Between the hot plate and the moving table of a laboratory shaker, this piece carries the plate and keeps its heat from the bearings below. From the table's centre and top face, the 132 mm table has M4 threads at (±36, ±49), and the plate's underside is at z = 16, with M4 screws that reach 8.3 mm below it at (±48, ±32) and a 16 mm thermal switch that hangs 10 mm down at (0, 5). The plate runs at up to 100 °C (120 °C in a fault), and about 1 kg on it swings at 25 m/s², or 25 N sideways; heater and sensor leads leave toward -y and flex beyond the table's edge, and 2,000 pieces a year are needed.

It has to stay stiff at 100 °C and conduct badly, so it is moulded in glass-filled, flame-retardant PBT.

Only four 10 mm pillars touch the plate. The wall round them ends 2 mm lower. From the inserts down to the table the pillars pass about 0.3 × 250e-6 / 0.008 × 80 K = 0.75 W. Brass inserts, 8 mm long, take the plate's screws, so no hot plastic is clamped and the joint can't relax. The pillars are cored below the inserts to keep the section even.

The floor is 2.5 mm thick and leaves 3.5 mm under the thermal switch. Ears on it reach the table's threads.

The leads leave through a notch in the front wall. They are tied at a small bridge and again on a tongue that ends 12 mm past the table's edge, so the flexing starts in free wire and not at a soldered end.

The part in OpenSCAD (millimetres):

```openscad
// Carrier.

$fn = 96;

DRAFT = 1;
INSIDE_DRAFT = 0.5;
INSIDE_R = 0.5;
TABLE_D = 132;
EARS = [for (x = [-36, 36], y = [-49, 49]) [x, y]];
CARRIER_H = 16;
CARRIER_T = 2.5;
AIR_GAP = 2;
PILLARS = [for (x = [-48, 48], y = [-32, 32]) [x, y]];
PILLAR_D = 10;
PLATE_INSERT = [5, 8];
TIE_BAR = TABLE_D / 2 + 10;
TIE_BRIDGE = 47;
BRIDGE_H = 1.5;
BLOCK = [110, 78];
eps = 0.01;

function slope(angle) = tan(angle);

// A cone of diameter d at its tip, which stands h above the place (below it, if negative).
module peg(d, h, draft = DRAFT) {
    root = d / 2 + abs(h) * slope(draft);
    if (h > 0)
        cylinder(h = h, r1 = root, r2 = d / 2);
    else
        translate([0, 0, h]) cylinder(h = -h, r1 = d / 2, r2 = root);
}

// The hull of a round child in each corner of a rectangle, r from its sides.
module corners(size, r) {
    hull()
        for (x = [-1, 1], y = [-1, 1])
            translate([x * (size[0] / 2 - r), y * (size[1] / 2 - r), 0])
                children();
}

module block() {
    h = CARRIER_H - AIR_GAP;
    corners(BLOCK, 7)
        cylinder(h = h, r1 = 7, r2 = 7 - h * slope(DRAFT));
}

// The inside, which widens upward from a floor with rounded edges.
module cavity() {
    r = 7 - CARRIER_T;
    arc_x = r + INSIDE_R * slope(INSIDE_DRAFT) - INSIDE_R / cos(INSIDE_DRAFT);
    steps = 12;
    translate([0, 0, CARRIER_T])
        corners([for (s = BLOCK) s - 2 * CARRIER_T - 0.5], r)
            rotate_extrude()
                polygon(concat(
                    [[0, 0]],
                    [for (i = [0:steps])
                        let (a = -90 + i * (90 - INSIDE_DRAFT) / steps)
                        [arc_x + INSIDE_R * cos(a), INSIDE_R + INSIDE_R * sin(a)]],
                    [[r + CARRIER_H * slope(INSIDE_DRAFT), CARRIER_H], [0, CARRIER_H]]
                ));
}

// ears, and a tongue past the table's rim to which the wires are tied
module ears_and_tongue() {
    linear_extrude(CARRIER_T) {
        for (x = [-36, 36])
            hull()
                for (y = [-49, 49])
                    translate([x, y]) circle(d = 11);
        translate([-3, -TIE_BAR]) square([6, TIE_BAR]);
        hull()
            for (x = [-4, 4])
                translate([x, -TIE_BAR]) circle(d = 4);
    }
}

module notch() {
    h = CARRIER_H - CARRIER_T;
    bottom = 8 - h / tan(80);
    translate([0, -BLOCK[1] / 2, 0])
        rotate([90, 0, 0])
            linear_extrude(8, center = true)
                polygon([[-bottom, CARRIER_T], [bottom, CARRIER_T],
                         [8, CARRIER_H], [-8, CARRIER_H]]);
}

difference() {
    union() {
        difference() {
            union() {
                difference() {
                    block();
                    cavity();
                }
                ears_and_tongue();
                translate([-3, -TIE_BRIDGE - 4.5, 0])
                    cube([6, 9, CARRIER_T + BRIDGE_H]);
            }
            // a tie passes under this bridge
            translate([-3 - eps, -TIE_BRIDGE - 2, -eps])
                cube([6 + 2 * eps, 4, BRIDGE_H + eps]);
            notch();
            for (p = EARS)
                translate([p[0], p[1], -eps])
                    cylinder(h = CARRIER_T + 2 * eps, d = 4.5);
        }
        for (p = PILLARS)
            translate(p) peg(PILLAR_D, CARRIER_H);
    }
    // the plate is screwed onto brass inserts, so that no hot plastic is clamped
    for (p = PILLARS)
        translate([p[0], p[1], CARRIER_H]) {
            translate([0, 0, -PLATE_INSERT[1]])
                cylinder(h = PLATE_INSERT[1] + eps, d = PLATE_INSERT[0]);
            peg(4.5, CARRIER_T - CARRIER_H);
        }
}
```
